A thread trimmer under a needle plate has a flat steel catcher that shoots forward and back by 25 mm. I need the piece that keeps it on line.

From the needle hole, with the sewing surface as zero: the catcher is 9 mm wide and 1.5 mm thick, with its underside at −9.6 mm. Drawn back, it reaches from 70 to 14 mm ahead of the needle, and a thread notch 5 mm deep in one edge lies 22 to 26 mm ahead. A sprung counter-knife, 8 mm wide, lies above it and presses it down. The needle plate's underside is at −4 mm and is free for mounting. The rotary hook sweeps to 18 mm ahead of the needle; screws of the counter-knife begin about 41 mm ahead.

The cylinder pushes with 65 N, once per seam. Oil is scarce, and lint is everywhere. The hook's top is at −10 mm, so the catcher passes only 0.4 mm above it and must never touch it. Forty a year.

The catcher must run straight between the hook and the counter-knife's screws, which leaves 18 to 41 mm ahead of the needle. The guide fills 22 to 36 mm of that, 4 mm clear of the hook. The blade reaches through those 14 mm at both ends of its stroke, so it is never out of the groove. Drawn back, its notch leaves one edge about 10 mm of guide; the other edge has all 14.

The groove is 9.1 mm wide, 0.05 mm of play on each side. Its floor lies 0.03 mm under the blade's nominal height, and the counter-knife presses the blade onto it. That leaves 0.37 mm between blade and hook. No cover is needed, and the open top leaves room for the counter-knife.

Steel slides here almost dry, so the block is phosphor bronze, milled from bar. It is 26 mm wide and 9 mm high, with 3.4 mm of floor under the blade. Two M3 screws, 9 mm either side of centre, pass up through the solid flanks into the needle plate.

The part in build123d (millimetres):

```python
"""Knife guide. The catcher slides in its groove, and is pressed onto the groove's floor by the counter-knife."""

from build123d import *

def both(half, middle=0):
    return middle - half, middle + half


def grid(us, vs):
    return [(u, v) for u in us for v in vs]


def mid(span):
    return (span[0] + span[-1]) / 2


def size(span):
    return span[-1] - span[0]


METRIC = {3: (0.5, 3.4, 5.5, 2.5, 5.5, 2.4), 4: (0.7, 4.5, 7, 3, 7, 3.2), 5: (0.8, 5.5, 8.5, 4, 8, 4.7), 6: (1, 6.6, 10, 5, 10, 5.2),
          8: (1.25, 9, 13, 6, 13, 6.8), 10: (1.5, 11, 16, 8, 16, 8.4), 12: (1.75, 13.5, 18, 10, 18, 10.8), 16: (2, 17.5, 24, 14, 24, 14.8)}
END_PLAY = 0.03
NEEDLE_PLATE = 4
CATCHER_Z = (-9.6, -8.1)
CATCHER_HALF = 4.5
KNIFE_GUIDE_Y, KNIFE_GUIDE_Z, KNIFE_GUIDE_SCREWS = (-36, -22), -13, grid(both(9), [-29])
WAYS = {"+X": (1, 0, 0), "-X": (-1, 0, 0), "+Y": (0, 1, 0), "-Y": (0, -1, 0), "+Z": (0, 0, 1), "-Z": (0, 0, -1)}
DOWN = (Align.CENTER, Align.CENTER, Align.MAX)
CUT = Mode.SUBTRACT
AXIS = [(0, 0)]


def on(side, level, points=AXIS):
    """Places on the face that looks toward side, at that level; the points give the other two coordinates in x, y, z order."""
    k = "XYZ".index(side[1])
    return [Plane((*p[:k], level, *p[k:]), x_dir=(0, 1, 0) if k == 0 else (1, 0, 0), z_dir=WAYS[side]).location for p in points]


def block(xs, ys, zs, mode=Mode.ADD):
    with Locations((mid(xs), mid(ys), mid(zs))):
        Box(size(xs), size(ys), size(zs), mode=mode)


def bore(d, places, depth):
    with Locations(*places):
        Cylinder(d / 2, depth, align=DOWN, mode=CUT)


def clearance(m, places, depth):
    bore(METRIC[m][1], places, depth)


with BuildPart() as piece:
    block(both(13), KNIFE_GUIDE_Y, (KNIFE_GUIDE_Z, -NEEDLE_PLATE))
    block(both(CATCHER_HALF + 0.05), KNIFE_GUIDE_Y, (CATCHER_Z[0] - END_PLAY, 0), CUT)
    clearance(3, on("+Z", -NEEDLE_PLATE, KNIFE_GUIDE_SCREWS), -KNIFE_GUIDE_Z)

result = piece.part
```
